Oil that collects inside a compressor's separator element has to be drawn off its floor and led to a check valve outside the vessel. Take as datum the point where the line passes through the top of the vessel's lid. The element's floor lies 268 mm below it, and the element's inside wall is about 6 mm from the line's axis. The line ends inside the check valve, 77 mm above and 70 mm to one side; the valve faces back toward the axis and takes the last 12 mm. Both the fitting in the lid and the valve take 6 mm tube under compression nuts. The line must draw straight up out of the lid for service. It carries oil and air at up to 110 °C and 10 bar; 300 a year are wanted.

The fittings ask for 6 mm tube, and I take it with a 4 mm bore in 304, which stands the heat and keeps its shape when it is pulled out and put back. It is one piece with one bend. The lower end stops 5 mm above the floor: close enough to leave little oil, yet the gap round its rim, π × 4 × 5 = 63 mm², is five times the bore's area and doesn't throttle it. Below the bend the tube is straight, so it slides up through the lid. The bend has a centreline radius of 18 mm, three diameters, which a simple bender makes without flattening. It leaves 52 mm straight toward the check valve for nut and olive. The cut length is about 402 mm.

CAD program (OpenSCAD, mm):

```openscad
// Scavenge tube.

$fn = 96;

RING_TOP = 960;
LID_T = 18;
LID_GASKET_T = 1.5;
ELEMENT_RIM_T = 1.5;
ELEMENT_L = 250;
ELEMENT_FLOOR = 3;
LID_Z = RING_TOP + 2 * LID_GASKET_T + ELEMENT_RIM_T;
LID_TOP = LID_Z + LID_T;
SCAVENGE_RISE = 77;
SCAVENGE_RUN = 70;
SCAVENGE_GAP = 5;
SCAVENGE_BEND = 18;
SMALL_TUBE = [6, 4];
eps = 0.01;

SCAVENGE_LOW = RING_TOP + LID_GASKET_T - ELEMENT_L + ELEMENT_FLOOR + SCAVENGE_GAP - LID_TOP;

// A round rod up the rise, round the bend and along the run, longer by extra at both ends.
module piped(d, extra = 0) {
    translate([0, 0, SCAVENGE_LOW - extra])
        cylinder(d = d, h = SCAVENGE_RISE - SCAVENGE_BEND - SCAVENGE_LOW + extra + eps);

    translate([SCAVENGE_BEND, 0, SCAVENGE_RISE - SCAVENGE_BEND])
        rotate([90, 0, 0])
            rotate([0, 0, 90])
                rotate_extrude(angle = 90)
                    translate([SCAVENGE_BEND, 0])
                        circle(d = d);

    translate([SCAVENGE_BEND - eps, 0, SCAVENGE_RISE])
        rotate([0, 90, 0])
            cylinder(d = d, h = SCAVENGE_RUN - SCAVENGE_BEND + extra + eps);
}

difference() {
    piped(SMALL_TUBE[0]);
    piped(SMALL_TUBE[1], extra = 1);
}
```
